A cooker's control column needs a floor for its electrics that also keeps leaking gas from the valves below out of them. Measured from the column's outer left face, its front and the counter, the room runs from x 1 (a removable cover) to x 103.8 (a fixed wall) and from y 1.2 to 328.8; the upper face lies at z 213. The fixed wall has M4 studs at y 40, 150 and 235, z 194. A circuit board fixes at x 12 and 66, y 117 and 257; three units fix with M3 screws at x 16 and 68, y 48, 96 and 288. Leads pass down at x 86, y 70 in a grommet for a 16 mm hole, sealed round them with silicone. The cover's front lip reaches in to x 17, and its rear face slides back from y 2.9 to y 8 as it comes off. Foam on the free edges can bridge 3 mm. The electrics weigh under 0.5 kg; 500 a year.

Only one wall has studs for the shelf, and the cover opposite comes off. So it is a bracket of 1.2 mm 304 sheet, laser-cut and folded along both long edges.

The edge at the fixed wall goes down 27 mm. That puts the stud holes 19 mm below the top and leaves 8 mm from their centres to the edge. The free edge has a 10 mm fold, which stiffens the 323 mm span against the push of plugs.

The sheet stops 2.5 mm short of the cover and 2.3 mm short of the front and rear walls. It goes in easily, and the foam closes the rest.

The front corner at the cover stays whole too. Cut away to x 20 and y 9.5, it would let the cover's lip slide off, but with the cover shut that leaves 6.6 mm open behind the lip and 8.3 mm beside it, and the foam bridges only 3 mm: gas can rise to the electrics there. So the cover's designer is asked to cut the front lip back to x 2 from z 202 to 218. It then passes the shelf with 1.5 mm to spare at the side and 1 mm below the fold; without that notch the cover can't be hooked on or taken off. The foam's designer is asked to run the foam on to the front wall at this corner, without a step for the lip: a step back to y 2 leaves 0.8 mm open. The model below shows neither the cover nor the foam.

The fixing holes are 4.2 mm, for self-clinching standoffs and nuts: 1.2 mm of sheet is too thin for a good M3 thread.

The model, in build123d:

```python
"""Partition. Shelf for the electrics, above the gas valves"""

from math import cos, radians, sin, tan
from build123d import *

COLUMN_W, COLUMN_D, COLUMN_T = 105, 330, 1.2
WALL_X = COLUMN_W - COLUMN_T
CLINCH = {3: (4.2, 6.3, 1.5), 4: (5.4, 7.9, 2), 6: (8.7, 11, 4)}  # self-clinching nuts: hole, body, height
STANDOFF = {3: 4.2, 4: 7.1}
CLEAR = {3: 3.4, 4: 4.5, 5: 5.5, 6: 6.6, 8: 9}
GROMMET_HOLE = 16
SHELF_Z, SHELF_STUDS = 213, [(y, 194) for y in (40, 150, 235)]
SHELF_GAP = 3.5
SHELF_GROMMET = (86, 70)
BOARD_AT = (7, 112)
BOARD_W = 64
BOARD_L = 150
BOARD_HOLES = [(x, y) for x in (5, BOARD_W - 5) for y in (5, BOARD_L - 5)]
CAPACITOR_AT, BURNER_CONTROL_AT, TERMINALS_AT, LUG_X = (42, 96), (42, 48), (42, 288), 26


def polar(r, angle):
    return (r * cos(radians(angle)), r * sin(radians(angle)))


def facing(x, y, z, way):
    """A place whose Z points along way."""
    return Plane((x, y, z), z_dir=way).location


LEFT = (-1, 0, 0)
BACK = (0, 1, 0)
DOWN = (0, 0, -1)
LUGS = [(x + side * LUG_X, y) for x, y in (CAPACITOR_AT, BURNER_CONTROL_AT, TERMINALS_AT) for side in (-1, 1)]


def flange(flat, a, b, length, t, angle=90, relief=(0, 0), inset=(0, 0), taper=(0, 0)):
    """Edge flange, inside radius t. The flat's outer face lies on the plane, its metal to the left of a-b; sizes go to the outer corner.
    relief shortens the bend at a and b, inset the flange, taper its tip. Gives the flange's plane, which starts at b."""
    a, b = flat.from_local_coords(a), flat.from_local_coords(b)
    along, span, setback = (b - a).normalized(), (b - a).length, 2 * t * tan(radians(angle / 2))
    out = along.cross(flat.z_dir)
    section = Plane(a, x_dir=out, z_dir=-along)
    with BuildSketch(section) as edge:
        Polygon((-setback, 0), (t, 0), (t, t), (-setback, t), align=None)
    extrude(edge.sketch, span, dir=along, mode=Mode.SUBTRACT)
    with BuildSketch(section.offset(-relief[0])) as bend:
        with Locations((-setback, 2 * t)):
            Circle(2 * t)
            Circle(t, mode=Mode.SUBTRACT)
            Polygon((0, 0), *(polar(4 * t, -90 + angle * k / 2) for k in range(3)), align=None, mode=Mode.INTERSECT)
    extrude(bend.sketch, span - sum(relief), dir=along)
    leaf = Plane(b, x_dir=-along, z_dir=flat.z_dir * cos(radians(angle)) - out * sin(radians(angle)))
    root = setback / length
    with BuildSketch(leaf) as wall:
        Polygon((inset[1] + taper[1] * root, setback), (span - inset[0] - taper[0] * root, setback),
                (span - inset[0] - taper[0], length), (inset[1] + taper[1], length), align=None)
    extrude(wall.sketch, t, dir=leaf.z_dir)
    return leaf


def holes(places, d, depth=4):
    with Locations(*places):
        Hole(d / 2, depth)


t, gap = COLUMN_T, SHELF_GAP
flat = Plane((gap, gap, SHELF_Z), x_dir=BACK, z_dir=DOWN)
length, width = COLUMN_D - 2 * gap, WALL_X - gap
with BuildPart() as shelf:
    with BuildSketch(flat):
        Rectangle(length, width, align=Align.MIN)
    extrude(amount=t)
    flange(flat, (length, width), (0, width), 27, t)
    # Whole up to the front corner, to keep gas down: the cover's lip needs a notch to pass it
    flange(flat, (0, 0), (length, 0), 10, t)
    holes([facing(WALL_X, y, z, LEFT) for y, z in SHELF_STUDS], CLEAR[4])
    holes([Pos(*SHELF_GROMMET, SHELF_Z)], GROMMET_HOLE)
    holes([Pos(BOARD_AT[0] + x, BOARD_AT[1] + y, SHELF_Z) for x, y in BOARD_HOLES], STANDOFF[3], 2)
    holes([Pos(x, y, SHELF_Z) for x, y in LUGS], CLINCH[3][0], 2)

result = shelf.part
```
